At the foot of a framed cabinet door, 30 mm thick, this rail joins the two stiles and carries a floating panel of 20 N; two doors a cabinet make 240 a year. Heights count from the door's lower edge: the stiles' shoulder lines are 324 apart, with centred mortises 10 wide, 36.2 high and 31 deep at height 46, widened at the mouth by 7 above and below, 4 deep, and 5.9 mm peg holes 15 beyond each shoulder. The panel's 9.5 mm tongue, centred in the thickness, rests at height 71 and should be hidden up to 80, where the stiles' 9 mm moulded lips (2 mm quirk, 5 mm ovolo, 10 thick) meet the rail at 45° from height 71, with 4.5 mm round roots. When the door hangs open, each joint takes about 7 N·m, and humidity varies through the year.

The joints decide this rail. Tenons 30 long, 36 high and 9.8 thick fill the mortises with 0.2 mm for glue. Spread over both cheeks, 7 N·m gives about 0.4 N/mm² of shear, which wood glue bears easily. A 5.9 mm hole through each tenon takes a peg as well.

Oak suits the narrow lips and the pegged joints. The rail is sawn, then moulded and tenoned from both faces. The cutter leaves 3 mm radii at the tenons' roots, and the widened mortise mouths give them room.

The solid part is 71 high. Above it, front and back lips rise 9 mm and leave a 10 mm groove, so the tongue has half a millimetre in all and can move. The front lip repeats the stiles' quirk and ovolo. Both lips are mitred at 45° with the same 4.5 mm roots, so the mouldings meet at the corners.

CAD program (CadQuery, mm):

```python
"""Bottom rail."""

"""The rail's lower edge, which is also the door's, lies at z = 0."""

import math

import cadquery as cq

WIDTH = 1050
FIT = 0.2
FRAME_W = 75
HINGE_GAP, MEET_GAP = 2.5, 3  # the four stiles swell 1.8 toward the meeting gap
DOOR_T = 30
STILE_W, BOTTOM_RAIL_W = 70, 80
LIP_W, LIP_T, QUIRK, OVOLO_R = 9, 10, 2, 5  # the moulded lip round each opening
MITRE_R = 4.5  # the root of each mitre is round
MORTISE_W = 10
MOUTH_OVER = 7
TENON_L, TENON_W, ROOT_R = 30, 36, 3
PEG_HOLE = 5.9
OPENING_W = WIDTH - 2 * FRAME_W
DOOR_W = (OPENING_W - MEET_GAP) / 2 - HINGE_GAP
FLAT_W = STILE_W - LIP_W
RAIL_L = DOOR_W - 2 * FLAT_W  # between the shoulders
CHEEK = (DOOR_T - MORTISE_W + FIT) / 2  # from a face to the tenon


def tenons(length, z, width):
    """A tenon on both ends of a rail, with the cutter's radius at its root."""
    thickness = DOOR_T - 2 * CHEEK
    middle = cq.Workplane("XY", origin=(0, DOOR_T / 2, z))
    roots = cq.selectors.BoxSelector(
        (-length / 2 - 1, 0, z - width / 2 - 1), (length / 2 + 1, DOOR_T, z + width / 2 + 1)
    )
    return (
        middle.box(length + 2 * TENON_L, thickness, width)
        .union(middle.box(length, thickness, width + 2 * ROOT_R + 2))
        .edges(roots)
        .fillet(ROOT_R)
    )


def lip(z, end):
    """The ovolo lip on an edge at height z; behind it lies the panel's groove."""
    foot = QUIRK + OVOLO_R
    bulge = OVOLO_R * math.sqrt(0.5)
    return (
        cq.Workplane("YZ", origin=(0, 0, z))
        .moveTo(QUIRK, QUIRK)
        .threePointArc((foot - bulge, QUIRK + bulge), (foot, foot))
        .lineTo(foot, LIP_W)
        .lineTo(LIP_T, LIP_W)
        .lineTo(LIP_T, 0)
        .lineTo(QUIRK, 0)
        .close()
        .moveTo(DOOR_T - LIP_T, 0)
        .rect(LIP_T, LIP_W, centered=False)
        .extrude(end, both=True)
    )


width, end = BOTTOM_RAIL_W - LIP_W, RAIL_L / 2
tenon_z = width - MOUTH_OVER - TENON_W / 2

# the round at each mitre's root turns through 45 degrees
round_x, round_z = end - MITRE_R, width - MITRE_R * math.tan(math.pi / 8)
mid_x, mid_z = round_x + MITRE_R * math.cos(math.pi / 8), round_z + MITRE_R * math.sin(math.pi / 8)
top_x, top_z = round_x + MITRE_R * math.sqrt(0.5), round_z + MITRE_R * math.sqrt(0.5)
mitres = (
    cq.Workplane("XZ")
    .moveTo(-end, 0)
    .lineTo(end, 0)
    .lineTo(end, round_z)
    .threePointArc((mid_x, mid_z), (top_x, top_z))
    .lineTo(end - LIP_W, width + LIP_W)
    .lineTo(LIP_W - end, width + LIP_W)
    .lineTo(-top_x, top_z)
    .threePointArc((-mid_x, mid_z), (-end, round_z))
    .close()
    .extrude(-DOOR_T)
)

peg_x = (RAIL_L + TENON_L) / 2
pegs = (
    cq.Workplane("XZ")
    .pushPoints([(-peg_x, tenon_z), (peg_x, tenon_z)])
    .circle(PEG_HOLE / 2)
    .extrude(-DOOR_T)
)

result = (
    cq.Workplane("XY")
    .box(RAIL_L, DOOR_T, width, centered=(True, False, False))
    .union(lip(width, end))
    .intersect(mitres)
    .union(tenons(RAIL_L, tenon_z, TENON_W))
    .cut(pegs)
)
```
